Passes 250 W from a flat electric element to a stream of air. Origin: middle of the lower end, air flowing up along z, in mm.

- Element: an insulated stack 48.4 (x) by 6.3 (y), with its live part 38 long. It must be squeezed across y with about 500 N for good, to make its electrical and thermal contact. Its film cover is 0.1 thick and easily cut.
- Air: about 17 m³/h at 20 °C; the sink should stay near 130 °C.
- Duct: 58.3 square inside, with guides near its corners, 55.3 apart in x and 56.8 apart in y.
- Supports: narrow bars along x, from x ±22 outward, at y ±22 below and y ±20.8 above, clamped with 20 N.
- A thermal cut-out, 7 × 3.6 × 20, must feel the temperature next to the element.
- 20,000 a year.

Every feature but the rounding at the core's ends can run straight along the air, so one extruded section, sawn to 38 mm, does nearly the whole job. 6063-T6 extrudes into thin fins and conducts well. Seventeen fins on each side, 22 mm tall and tapering from 1.3 to 1.0 mm, give 17 × 2 × 2 × 22 × 38 mm = 0.057 m². They stand across x, so the supports bear on them crosswise.

The core is also the clamp. Its long walls are 3 mm thick; the short ones are about 1.2 mm and fold outward in a press once the element is inside. The long walls are extruded bowed inward by 0.14 mm each, so that they lie flat against the stack under the full load. At 500 N over a 50 mm span they carry 500 × 50 / 8 / 57 = 55 MPa, which leaves a wide margin when hot. They bend by 5 × 500 × 50³ / (384 × 69 000 × 85.5) = 0.14 mm, hence the bow. The program shows the core as pressed. The die must be cut for the open core, with 6.7 mm between the long walls in the middle and 7.0 mm at their ends, so that the stack slides in with 0.4 mm of play. The folded walls keep clear of the film, and the core's inner corners are rounded. Sawing leaves sharp edges at its ends, which can cut the film and put mains voltage on the sink. The core's inner edges are therefore rounded to 0.3 mm at both ends, before anodising.

The cut-out's pocket, 7.4 × 4 mm, lies directly on a long wall, with 3 mm of metal between it and the element.

The part in build123d (millimetres):

```python
"""Heat sink. As pressed on the stack: the short walls have folded until the bowed long ones lie flat."""

from build123d import *

TILE_T = 2.1
STACK_L = 38
PLATE_T = 2
FILM_T = 0.1
STACK_T = TILE_T + 2 * PLATE_T
SINK_W = 56.4
CORE_WALL = 3
END_R = 0.3  # on the core's inner edges at both sawn ends, which would cut the film
FOLD_X, FOLD_OUT, FOLD_W, FOLD_R = 24.7, 2.4, 1.5, 1  # the core's short walls are thin and fold outward under the press
FINS, FIN_PITCH, FIN_ROOT, FIN_TIP = 17, 3.35, 1.3, 1  # cool air passes outside the outer fins, and shields the duct's walls from them
SINK_L = (FINS - 1) * FIN_PITCH + FIN_ROOT
CORE_T = STACK_T + 2 * FILM_T + 2 * CORE_WALL
CUTOUT_W = 7
CUTOUT_T = 3.6
CUTOUT_R = 0.8
CUTOUT_BED = 0.2
CUTOUT_X, CUTOUT_Y = 4.5 * FIN_PITCH, -(CORE_T + CUTOUT_T) / 2 - CUTOUT_BED

gap, core, tip = CORE_T / 2 - CORE_WALL, CORE_T / 2, SINK_W / 2
with BuildSketch() as room:
    for x, mode in ((FOLD_X + SINK_L, Mode.ADD), (FOLD_X + FOLD_W, Mode.SUBTRACT), (FOLD_X, Mode.ADD)):
        Polygon((x + FOLD_OUT, 0), (x, gap), (-x, gap), (-x - FOLD_OUT, 0), (-x, -gap), (x, -gap), align=None, mode=mode)
    fillet([v for v in room.vertices() if abs(v.Y) < 0.1 and abs(v.X) < FOLD_X + FOLD_OUT + 0.1], FOLD_R)
    fillet([v for v in room.vertices() if abs(v.Y) < 0.1 and FOLD_X + FOLD_OUT < abs(v.X) < SINK_L], 2 * FOLD_R)
    fillet([v for v in room.vertices() if abs(v.Y) > gap - 0.1 and abs(v.X) < SINK_L], FOLD_R / 2)
with BuildPart() as sink:
    with BuildSketch() as section:
        Rectangle(SINK_L, CORE_T)
        Rectangle(2 * (FOLD_X + FOLD_W + FOLD_OUT), 2 * gap)
        with GridLocations(FIN_PITCH, 0, FINS, 1):
            Polygon((FIN_TIP / 2, tip), (-FIN_TIP / 2, tip), (-FIN_ROOT / 2, core), (-FIN_ROOT / 2, -core),
                    (-FIN_TIP / 2, -tip), (FIN_TIP / 2, -tip), (FIN_ROOT / 2, -core), (FIN_ROOT / 2, core), align=None)
        with Locations((CUTOUT_X, -core)):
            Rectangle(3 * FIN_PITCH, CUTOUT_T + 2 * CUTOUT_BED + FIN_ROOT, align=(Align.CENTER, Align.MAX))
        fillet([v for v in section.vertices() if abs(v.Y) > tip - 0.1], 0.4)
        fillet([v for v in section.vertices() if abs(v.Y) < tip / 2 and abs(v.X) < SINK_L / 2 - 0.1], 0.8)
        add(room.sketch, mode=Mode.SUBTRACT)
        with Locations((CUTOUT_X, CUTOUT_Y)):
            RectangleRounded(CUTOUT_W + 2 * CUTOUT_BED, CUTOUT_T + 2 * CUTOUT_BED, CUTOUT_R + CUTOUT_BED, mode=Mode.SUBTRACT)
    extrude(amount=STACK_L)
    # The core is the larger hole in each sawn end, the cut-out's pocket the smaller
    ends = sink.faces().filter_by(Axis.Z)
    fillet([e for end in ends for e in max(end.inner_wires(), key=lambda w: w.length).edges()], END_R)

result = sink.part
```
